- Separates a 230 V door switch from the aluminium frame of a sewing machine.
- Datum: switch centre on the frame's face; x up, y forward, z outward.
- Switch: 27.8 × 15.9 mm, 10.3 mm thick. Two 2.9 × 16 mm tapping screws pass through it at (11.1, −5.15) and (−11.1, 5.15).
- Live terminals, 4.8 × 0.5 mm: two reach up to x 21.9, at y −1.5 and 4.5; one reaches back to y −16, at x −9. Leads with insulated sleeves push on in line, at y −1.5 and at x −9. The terminal at y 4.5 stays free and is live while the door is open.
- Frame: holes 7 mm wide, right through its 7 mm wall, behind both switch screws, and an M3 thread at (−21, 2). Inside, a cam turns behind the upper hole, 8 mm from the frame's face.
- The switch's screws must not touch the frame. Loose wires must not reach the terminals.
- Household use with lint; 30,000 a year.

The switch's own screws are the likeliest path from mains to frame. I let them end in plastic: two bosses, 6.6 mm in diameter, pass through the frame's holes and end 7.5 mm behind its face, about 0.5 mm short of the cam. Their screw holes are blind. The screws reach 5.7 mm in, the holes go 6.5 mm, and 2.2 mm of plastic remains below.

The floor is 1.2 mm thick and extends under the switch, all its terminals and the sleeves of their leads. Walls 16 mm high and about 1.4 mm thick flank each group of terminals. They are open toward the switch, outward and at the far end, where the leads come in.

The leads are pushed on in line once the switch is down. A straight sleeved receptacle for these terminals is about 20 mm long, so an end wall 11.5 mm past the upper terminals, or 5.5 mm past the back one, would keep it off. Pushed home, the back sleeve reaches y −28, and the floor runs on under it to y −29. The sleeves may be at most 5 mm thick.

A loose wire can still drop in from outside. The leads' own sleeves cover two of the terminals, but the free one would be bare. I give it a shrink sleeve, at most 0.5 mm thick, before the switch goes on. The sleeve is 12 mm long on the 8 mm terminal, and its end is pinched shut while hot.

A separate M3 screw holds the part at a tab beyond the switch, so it is in place before the switch goes on.

It is moulded in flame-retardant ABS, with the walls and bosses drafted along one pull.

The model, in CadQuery:

```python
"""Switch insulator."""

import cadquery as cq

DOOR_SWITCH_AT = (53, 136)
INSULATOR_T = 1.2
INSULATOR_SCREW = (51, 115)


def pad(z, u0, u1, v0, v1, depth, draft):
    """Extrudes a rectangle from a height; it narrows by the draft."""
    return (
        cq.Workplane("XY", origin=((u0 + u1) / 2, (v0 + v1) / 2, z))
        .rect(u1 - u0, v1 - v0)
        .extrude(depth, taper=draft)
    )


t = INSULATOR_T
p = (
    cq.Workplane("XY")
    .polyline([(-25, 9), (35, 9), (35, -9), (-4.5, -9), (-4.5, -29), (-15, -29), (-15, -3), (-25, -3)])
    .close()
    .extrude(t)
    .faces(">Z")
    .workplane(origin=(0, 0, 0))
    .pushPoints([(INSULATOR_SCREW[1] - DOOR_SWITCH_AT[1], DOOR_SWITCH_AT[0] - INSULATOR_SCREW[0])])
    .hole(3.2)
)

for s in (-1, 1):  # the switch's screws end in blind bosses
    boss = cq.Workplane("XY", origin=(11.1 * s, -5.15 * s, 0)).circle(6.6 / 2).extrude(-7.5, taper=0.6)
    bore = cq.Workplane("XY", origin=(11.1 * s, -5.15 * s, t)).circle(2.35 / 2).extrude(-6.5, taper=0.6)
    p = p.union(boss).cut(bore)

for walls, room in (  # each room runs out at the far end, where the leads push on
    ((14.1, 35, -5.6, 6.9), (13, 36, -4.2, 5.5)),
    ((-13.5, -4.5, -23, -8.1), (-12.1, -5.9, -24, -7)),
):
    p = p.union(pad(t, *walls, 16, 0.7)).cut(pad(t + 16, *room, -16, 0.7))

result = p
```
